- The user turns this to lock a centrifuge rotor on its spindle: 0.84 N m by hand, while it presses down with 660 N.
- Datum: its lower face, on a steel washer 12 mm across.
- It drives a 6.35 mm steel stem on the axis, which ends 13.5 mm above the datum and has a 2.5 mm cross hole at 3.5 mm. A 12 mm long spring pin is available.
- Directly below, 0.5 mm under the datum, is the 43 mm top of a larger knob, 51 mm across its rim. Fingers must be able to grip one without turning the other.
- Gloved hands, ethanol, steam at 121 °C.
- 600 a year.

Fingers set the diameter. A 27 mm rim turns 0.84 N m into 62 N, and stays far enough inside the 51 mm knob for each to be gripped alone. The rim is 4 mm high, with a straight knurl for gloves. It starts 8.3 mm above the lower face, so there is a gap between the two knobs.

Under the rim the knob narrows to a 12.4 mm waist that covers the washer. The waist is about 13 mm across at the cross hole, so the 12 mm pin lies wholly inside and can't catch a glove. The pin carries both torque and pull, and the 6.4 mm bore only has to fit the stem.

It is turned and knurled on 7075-T6 bar, parted off, faced, cross drilled in a jig and anodised.

The model, in build123d:

```python
"""Spindle knob."""

from math import pi, sqrt
from build123d import *

EDGE = 0.5  # broken edges
KNURL_PITCH, KNURL_DEPTH = 1.2, 0.2  # on the rim
TOP_KNOB_R, TOP_KNOB_WAIST_R, TOP_KNOB_FLAT_R, TOP_KNOB_RIM, TOP_KNOB_TOP = 13.5, 6.2, 10, (8.3, 12.3), 13.5
TOP_KNOB_BORE = 6.4
CROSS_PIN_D = 2.5
CROSS_PIN_Z = 3.5
TOP_KNOB = [(TOP_KNOB_WAIST_R, 0), (TOP_KNOB_WAIST_R + 1, TOP_KNOB_RIM[0], 5), (TOP_KNOB_R, TOP_KNOB_RIM[0], EDGE),
            (TOP_KNOB_R, TOP_KNOB_RIM[1]), (TOP_KNOB_FLAT_R, TOP_KNOB_TOP)]


def section(points):
    with BuildSketch() as sketch:
        Polygon(*[p[:2] for p in points], align=None)
        for r, z, *radius in points:
            if radius:
                fillet(sketch.vertices().sort_by_distance((r, z, 0))[0], radius[0])
    return sketch.sketch


def turned(points):
    outline = section(points)
    with BuildPart() as part:
        with BuildSketch(Plane.XZ):
            add(outline)
        revolve(axis=Axis.Z)
    return part.part


def knurl(r, rim):
    """The grooves of a straight knurl on a rim of radius r, between two heights."""
    with BuildPart() as grooves:
        with BuildSketch(Plane.XY.offset(rim[0])), PolarLocations(r, round(2 * pi * r / KNURL_PITCH)):
            Rectangle(KNURL_DEPTH * sqrt(2), KNURL_DEPTH * sqrt(2), rotation=45)
        extrude(amount=rim[1] - rim[0] + EDGE)
    return grooves.part


blank, grooves = turned([(0, 0), *TOP_KNOB, (0, TOP_KNOB_TOP)]), knurl(TOP_KNOB_R, TOP_KNOB_RIM)
with BuildPart() as knob:
    add(blank)
    add(grooves, mode=Mode.SUBTRACT)
    Hole(TOP_KNOB_BORE / 2)
    with Locations(Pos(0, 0, CROSS_PIN_Z) * Rot(0, 90, 0)):
        Hole(CROSS_PIN_D / 2)

result = knob.part
```
